- Lower half of a hollow float that rights a pool cleaner in water. It carries the float's pivot.
- Datum: the seam with the upper half, z = 0, upward positive.
- The upper half is 51 mm across, with a rim at the seam 52.5 mm across and 1.2 mm high, and an inner step of 49.1 mm bore, 2.6 mm deep. The joint must be watertight at 3 m depth.
- The pivot is 62 mm below the seam: a fixed spacer, 5 mm across, between two cheeks 6 mm apart. The float swings 97° on it by lift alone.
- The whole float should lift with about 1 N; the upper half displaces 64 cm³.
- A knock of 6 N may come from the side, along the pivot, at the height of the seam.
- Sun and chlorine. 50,000 a year.

A lift of 1 N takes about 100 cm³ beyond the float's own weight. I make this half a deep cup, 51 mm across and 54 mm high. It displaces 74 cm³, so that with the upper half the float lifts about 1.1 N. At 3 m the stress in its 2 mm wall is roughly 0.3 MPa.

A lug runs down from the cup to the pivot. It is at most 5.4 mm thick between the cheeks and has a 5.4 mm hole, loose enough to swing by lift alone. The sideways knock is its worst load: 6 N × 62 mm on the 5.8 by 5.1 mm beside the hole gives 15 MPa, which ASA bears.

At the seam a lip 2.5 mm high enters the upper half's step and centres it. A small ridge on the lip melts in an ultrasonic weld and seals the joint. The cup is injection moulded on one core, and a cross pin forms the hole.

The part in CadQuery (millimetres):

```python
"""Float bottom."""

from math import cos, radians, sin, tan
import cadquery as cq

BORE_DRAFT = 0.6
PLAY = 0.2  # a side, between mouldings
MELT_W, MELT_H = 0.6, 0.4  # the ridge that melts in an ultrasonic weld
BUSH_D, BUSH_L = 5, 6  # a stock spacer: the screw clamps it, and the float turns on it
FLOAT_D = 51
FLOAT_SEAM = 62
FLOAT_BOTTOM = 54
FLOAT_WALL = 2
SEAM_D, SEAM_T, FLOAT_LIP = 52.5, 1.2, 2.5
LUG_R, LUG_T, LUG_BORE = 5.5, BUSH_L - 3 * PLAY, BUSH_D + 2 * PLAY


def run(depth, angle=BORE_DRAFT):
    """What a draft gains over a depth."""
    return depth * tan(radians(angle))


def turned(*profile):
    """A solid about Z through the corners (r, z)."""
    return cq.Workplane("XZ").polyline(profile).close().revolve(360, (0, 0, 0), (0, 1, 0))


def wedge(radius, angle, length):
    """A V with a round nose about the lug's bore, opening toward +z."""
    s, c = sin(radians(angle)), cos(radians(angle))
    x, z = radius * c + length * s, length * c - radius * s
    return (
        cq.Workplane("XZ", origin=(0, 0, -FLOAT_SEAM))
        .moveTo(-radius * c, -radius * s)
        .threePointArc((0, -radius), (radius * c, -radius * s))
        .lineTo(x, z)
        .lineTo(-x, z)
        .close()
    )


def dome(d, depth):
    """Half an egg on XY, toward -z."""
    return (
        cq.Workplane("XZ")
        .lineTo(0, -depth)
        .ellipseArc(d / 2, depth, 270, 360, startAtCurrent=False)
        .close()
        .revolve(360, (0, 0, 0), (0, 1, 0))
    ) if False else (
        cq.Workplane("XZ")
        .lineTo(0, -depth)
        .ellipseArc(d / 2, depth, 270, 360)
        .close()
        .revolve(360, (0, 0, 0), (0, 1, 0))
    )


def melt_ring(r, z):
    """A weld's ridge round Z. It is drawn as moulded, standing into the other half, where it melts away."""
    return turned((r - MELT_W / 2, z), (r + MELT_W / 2, z), (r, z + MELT_H))


def float_lip():
    """The step that locates the float's halves for welding."""
    r = FLOAT_D / 2 - FLOAT_WALL / 2
    return turned((0, 0), (r, 0), (r - 0.1, FLOAT_LIP), (0, FLOAT_LIP))


def float_room():
    r = FLOAT_D / 2 - FLOAT_WALL
    return dome(2 * r - 0.4, FLOAT_BOTTOM - FLOAT_WALL).union(
        turned((0, 0), (r - 0.2, 0), (r - 0.1, FLOAT_LIP), (0, FLOAT_LIP))
    )


def make_float_bottom():
    seam = turned((0, 0), (SEAM_D / 2, 0), (SEAM_D / 2 - 0.2, -SEAM_T), (FLOAT_D / 2 - 0.5, -SEAM_T - 1), (0, -SEAM_T - 1))

    low, high = -FLOAT_SEAM - LUG_R - 1, 16 - FLOAT_SEAM
    drafted = (
        cq.Workplane("YZ")
        .polyline([
            (run(high - low) - LUG_T / 2, low),
            (LUG_T / 2 - run(high - low), low),
            (LUG_T / 2, high),
            (-LUG_T / 2, high),
        ])
        .close()
        .extrude(FLOAT_D, both=True)
    )
    lug = wedge(LUG_R, 10, 15).extrude(LUG_T, both=True).intersect(drafted)
    bore = cq.Workplane("XZ", origin=(0, 0, -FLOAT_SEAM)).circle(LUG_BORE / 2).extrude(LUG_T, both=True)

    return (
        dome(FLOAT_D, FLOAT_BOTTOM)
        .union(float_lip())
        .union(seam)
        .union(lug)
        .cut(float_room())
        .union(melt_ring(FLOAT_D / 2 - 0.75 * FLOAT_WALL - 0.1, FLOAT_LIP))
        .cut(bore)
    )


result = make_float_bottom()
```
